Where the lead of a steering servo leaves its metal case, water must stay out and the wires must not chafe. The case has a round 6.5 mm hole in a flat wall 1.4 mm thick. Three insulated cores, each 1.5 mm across, pass through it side by side. They are threaded one at a time before soldering, so no plug has to go through.

Measured from the wall's outer face, the piece may stand out 1.5 mm, within a notch 10 mm wide. It is pushed in from outside by hand and has to stay when the lead is tugged or bent. It meets mud, rinsing water and sun. We fit one per servo, 30,000 a year.

A single hole round three cores leaves channels between them. This piece has three separate 1.3 mm bores in a triangle, 2.0 apart. Each grips its 1.5 core all round, and 0.5 of rubber stays between neighbours.

EPDM stands water and sun, and it is soft enough to strip out of a mould's cavity despite the undercut, so compression moulding works without slides.

The neck is 7.1 across and is squeezed into the 6.5 hole, which makes the outer seal. An 8.5 flange, 0.8 thick, lies on the outside of the wall and fits the notch. Behind the wall a barb of 7.9 keeps the piece from being pulled out. It tapers to 6.3 over the last 0.7 mm, so a thumb can start it in the hole.

The part in CadQuery (millimetres):

```python
"""Grommet. Along z, with the outer flange's seat on z = 0 and the barb below it."""

import math
import cadquery as cq

EDGE_R = 0.5
GROMMET_D = 8.5
GROMMET_FLANGE = 0.8
GROMMET_NECK, GROMMET_HOLE, GROMMET_BARB, GROMMET_BARB_LENGTH = 7.1, 6.5, 7.9, 1.0
GROMMET_BORE, GROMMET_PITCH, BUNCHED = 1.3, 2.0, 30  # three separate bores in a triangle; each grips and seals one core all round
CASE_WALL = 1.4
CORE_D = 1.5


def half_section(points):
    """A turned piece's half section through (radius, height) points."""
    return cq.Workplane("XZ").polyline(points).close()


def core_offset(k, spread, pitch=CORE_D):
    """Core k's place across and above the lead's middle; the outer cores lie spread degrees from under the middle one."""
    spread = math.radians(spread)
    return k * pitch * math.sin(spread), (2 / 3 - abs(k)) * pitch * math.cos(spread)


barb_end = -CASE_WALL - GROMMET_BARB_LENGTH
grommet = (
    half_section([(0, barb_end), (GROMMET_HOLE / 2 - 0.1, barb_end), (GROMMET_BARB / 2, -CASE_WALL - 0.3), (GROMMET_BARB / 2, -CASE_WALL),
                  (GROMMET_NECK / 2, -CASE_WALL), (GROMMET_NECK / 2, 0), (GROMMET_D / 2, 0), (GROMMET_D / 2, GROMMET_FLANGE), (0, GROMMET_FLANGE)])
    .revolve(360, (0, 0, 0), (0, 1, 0))
    .edges(">Z")
    .fillet(EDGE_R)
)
bores = (
    cq.Workplane("XY")
    .workplane(offset=barb_end)
    .pushPoints([core_offset(k, BUNCHED, GROMMET_PITCH) for k in (-1, 0, 1)])
    .circle(GROMMET_BORE / 2)
    .extrude(GROMMET_FLANGE - barb_end)
)

result = grommet.cut(bores)
```
